This is the front of a small locking instrument case; 200 are needed a year. The other walls are varnished mahogany. Datum: outer face, bottom edge, middle of the length.

- Case 260 mm long; the lid closes on the rim at height 78.
- End walls butt 12 mm behind the outer face. Their tongues lie at 118 to 124 either side of the middle and reach to 7 mm behind that face.
- Bottom panel: 6 thick, underside at height 4, edge 9 behind the outer face.
- Crank bush, 17.9 diameter, at 72 right, height 57.
- M6 countersunk frame screw, 11 mm head, at 44.5 left, height 57; it must not stand proud.
- Lock at the middle, against the inner side: case 32 wide, 6 thick, 28 deep; face plate 64 x 9.5 x 1.5, flush with the rim; two 2.5 x 16 wood screws 27 either side, 7 behind the outer face.
- Key axis at height 59: 3 mm shank, bit 3 thick reaching 7 down.
- Pleasant to carry.

The wall is seen beside three mahogany ones, so it is mahogany too, sawn and then routed on both faces and the rim, and varnished. The end walls' shoulders set its thickness at 12 mm.

Full-height grooves, 6.2 wide and 5.2 deep, take the tongues with 0.2 mm for glue. The upright corners are rounded to 10 mm for the hand, which still leaves about 4.7 mm of wood outside each groove at its thinnest. A 3.2 mm deep groove holds the bottom.

The lock's pocket is 34 wide and 30 deep below the rim, with 4 mm corners that a cutter can leave. It goes 6.2 into the wood and leaves 5.8 in front. The plate's recess is 1.5 deep, so the lid closes flat, and pilot holes of 1.8 mm keep the screws from splitting the rim.

The keyhole is 5.2 round with a 3.2 slot reaching 8 down, 1 mm past the bit. The frame screw's countersink opens to 12.2, so its head lies 0.6 below the surface.

CAD program (FreeCAD, mm):

```python
"""Front wall."""

import FreeCAD as App
import Part
from FreeCAD import Vector

CASE_L, CASE_W, JOINT_Z = 260, 130, 78
WALL = 12
CORNER_R = 10
RIM_R = 1
INNER_X = CASE_L / 2 - WALL
TONGUE_T, TONGUE_L, WOOD_FIT = 6, 5, 0.2  # corner joints
GROOVE_W = TONGUE_T + WOOD_FIT
GROOVE_X = INNER_X + GROOVE_W / 2
BOTTOM_Z, BOTTOM_T, BOTTOM_LAP = 4, 6, 3  # the bottom stands in grooves
FLOOR_Z = BOTTOM_Z + BOTTOM_T
AXIS_Z = 57  # height of the crank bush and the frame screw
FRONT_SCREW_X = -44.5
SCREW_HEAD = 11
SCREW_SUNK = 0.6
KEY_Z, KEY_D, KEY_SLOT, KEY_DROP = 59, 5.2, 3.2, 8
KEY_CORNER = 1.1  # the cutter rounds the keyhole's lower corners
CLEAR = {2.5: 2.8, 3: 3.4, 4: 4.5, 5: 5.5, 6: 6.6}  # clearance holes
LOCK_L = 32
LOCK_T = 6
LOCK_H = 28
LOCK_POCKET_L, LOCK_POCKET_H = LOCK_L + 2, LOCK_H + 2
PLATE_L, PLATE_W, PLATE_T, RECESS_R = 64, 9.5, 1.5, 1.6  # lock's face plate and strike
LOCK_HOLES = [(x, WALL - 5) for x in (-27, 27)]
PILOT_D, PILOT_DEEP = 1.8, 16
CRANK_X = 72
BUSH_D = 18

Y_AXIS = Vector(0, 1, 0)
Z_AXIS = Vector(0, 0, 1)


def slab(xs, ys, zs):
    size = [abs(b - a) for a, b in (xs, ys, zs)]
    return Part.makeBox(*size, Vector(min(xs), min(ys), min(zs)))


def round_edges(box, axis, radius):
    """Fillet the edges of a box that run along the axis."""
    edges = [e for e in box.Edges if abs(e.tangentAt(e.FirstParameter).dot(axis)) > 0.999]
    return box.makeFillet(radius, edges)


def outer_form(length, width):
    """The rounded outside that the four walls of the body share."""
    form = slab((-length / 2, length / 2), (0, width), (0, JOINT_Z))
    form = round_edges(form, Z_AXIS, CORNER_R)
    rim = [e for e in form.Edges if all(abs(v.Z - JOINT_Z) < 1e-5 for v in e.Vertexes)]
    return form.makeFillet(RIM_R, rim)


def long_wall():
    wall = outer_form(CASE_L, CASE_W).common(
        slab((-CASE_L, CASE_L), (-WALL, WALL), (-JOINT_Z, 2 * JOINT_Z))
    )
    groove_y = TONGUE_L + WOOD_FIT
    grooves = [
        slab(
            (x - GROOVE_W / 2, x + GROOVE_W / 2),
            (WALL - groove_y, WALL + groove_y),
            (0, JOINT_Z),
        )
        for x in (-GROOVE_X, GROOVE_X)
    ]
    bottom_groove = slab(
        (-GROOVE_X, GROOVE_X),
        (WALL - BOTTOM_LAP - WOOD_FIT, WALL),
        (BOTTOM_Z, FLOOR_Z + WOOD_FIT),
    )
    for groove in grooves:
        wall = wall.cut(groove)
    return wall.cut(bottom_groove)


def wall_hole(x, diameter, z=AXIS_Z):
    return Part.makeCylinder(diameter / 2, WALL, Vector(x, 0, z), Y_AXIS)


def keyhole():
    slot = slab((-KEY_SLOT / 2, KEY_SLOT / 2), (0, WALL), (KEY_Z - KEY_DROP, KEY_Z))
    slot = round_edges(slot, Y_AXIS, KEY_CORNER)
    return slot.fuse(wall_hole(0, KEY_D, KEY_Z)).removeSplitter()


# pocket for the lock
lock_pocket = round_edges(
    slab(
        (-LOCK_POCKET_L / 2, LOCK_POCKET_L / 2),
        (WALL - LOCK_T - WOOD_FIT, WALL),
        (JOINT_Z - LOCK_POCKET_H, JOINT_Z + LOCK_POCKET_H),
    ),
    Y_AXIS,
    4,
)

# seat for the lock's face plate
plate_seat = round_edges(
    slab(
        (-PLATE_L / 2 - WOOD_FIT, PLATE_L / 2 + WOOD_FIT),
        (WALL - PLATE_W - WOOD_FIT, WALL + PLATE_W + WOOD_FIT),
        (JOINT_Z - PLATE_T, JOINT_Z),
    ),
    Z_AXIS,
    RECESS_R,
)

head_r = SCREW_HEAD / 2 + SCREW_SUNK
countersink = Part.makeCone(head_r, 0, head_r, Vector(FRONT_SCREW_X, 0, AXIS_Z), Y_AXIS)

result = (
    long_wall()
    .cut(wall_hole(CRANK_X, BUSH_D))
    .cut(wall_hole(FRONT_SCREW_X, CLEAR[6]))
    .cut(countersink)
    .cut(keyhole())
    .cut(lock_pocket)
    .cut(plate_seat)
)
pilot_depth = PLATE_T + PILOT_DEEP
for x, y in LOCK_HOLES:
    result = result.cut(
        Part.makeCylinder(PILOT_D / 2, pilot_depth, Vector(x, y, JOINT_Z - pilot_depth))
    )
result = result.removeSplitter()
Part.show(result)
```
